- Carries a stool's seat and slides in the base to set its height, with at least 120 mm of travel. 3,000 a year.
- Datum: the top of the upper guide, 331 mm above the floor. Two guides, bored 38 mm, reach 117 mm down from it.
- Friction lock: a plate bored 37.9 mm, with its underside 124 mm down. It pinches the column between two edges with about 8 kN, anywhere along the travel.
- Low stop: a 10 mm thick rubber ring, stretched round the column's top, lands on the upper guide.
- High stop: a standard shaft circlip at the foot, 1.75 mm thick, meets the lock's plate.
- At the top: a bronze swivel bush, 30.04 mm outside and 50 long, is pressed in flush. A snap ring, 27 mm across, turns just below it.
- The foot stays 30 mm or more off the floor.
- Load: 1,100 N, with 127 N m of bending. Surface runs dry.

Two things wear the surface: guides that run dry, and a lock that bites. So the column is drawn C45 tube, centreless ground to 37.8 mm and hard chromed.

A length of 293 mm settles the travel: 293 − 24.75 for the foot and circlip − 10 for the rubber − 124 = 134 mm. At the lowest setting the foot is 48 mm off the floor.

The wall is 4.6 mm, chosen for the pinch rather than the bending; under 8 kN it is estimated to bear less than 300 MPa well inside the tube, still to be tested. For this the foot runs on 23 mm below the circlip's groove. With only 3 mm there, the lock would bite 5 to 11 mm from the open end at the highest setting, where the stress is about double, up to 600 MPa, and C45 may yield. The extra 20 mm puts that bite 25 to 31 mm from the end and costs no travel. The highest setting is also the one to test, as the lock then bites nearest the end and right beside the groove. The top is bored 30 mm for the bush, with a short lead-in. The bore runs 51 mm deep, and the 28.6 mm tube below leaves room for the snap ring. Even there, bending makes only 127,000/3,200 ≈ 40 MPa. The lock never reaches this thinner part.

The circlip's groove, 36 mm at its root, ends 24.75 mm from the foot. Both ends are chamfered to enter the guides and rings.

The part in CadQuery (millimetres):

```python
"""Column, upright, with its foot at z = 0. As it slides, the foot lies 149 to 283 mm below the brief's datum."""

import cadquery as cq

column_d = 38
column_len = 293
column_play, column_bore = 0.2, 28.6  # ground from 1 1/2 x 3/16 inch tube
circlip_z, circlip_t, groove_d, groove_w = 23, 1.75, 36, 1.85  # DIN 471 for a 38 shaft; the foot below it keeps the lock's bite away from the open end
sleeve_d = 30
sleeve_len = 50
ground_d = column_d - column_play

lead_in = (
    cq.Workplane("XZ")
    .polyline(
        [
            (0, column_len - 1),
            (sleeve_d / 2, column_len - 1),
            (sleeve_d / 2 + 0.3, column_len),
            (0, column_len),
        ]
    )
    .close()
    .revolve(360, (0, 0), (0, 1))
)

groove = (
    cq.Workplane("XY", origin=(0, 0, circlip_z + circlip_t))
    .circle(column_d)
    .circle(groove_d / 2)
    .extrude(-groove_w)
)

column = (
    cq.Workplane("XY")
    .circle(ground_d / 2)
    .extrude(column_len)
    .faces("<Z or >Z")
    .edges()
    .chamfer(0.5)
    .faces(">Z")
    .workplane()
    .cboreHole(column_bore, sleeve_d, sleeve_len + 1)
    .cut(lead_in)
    .cut(groove)
)

result = column
```
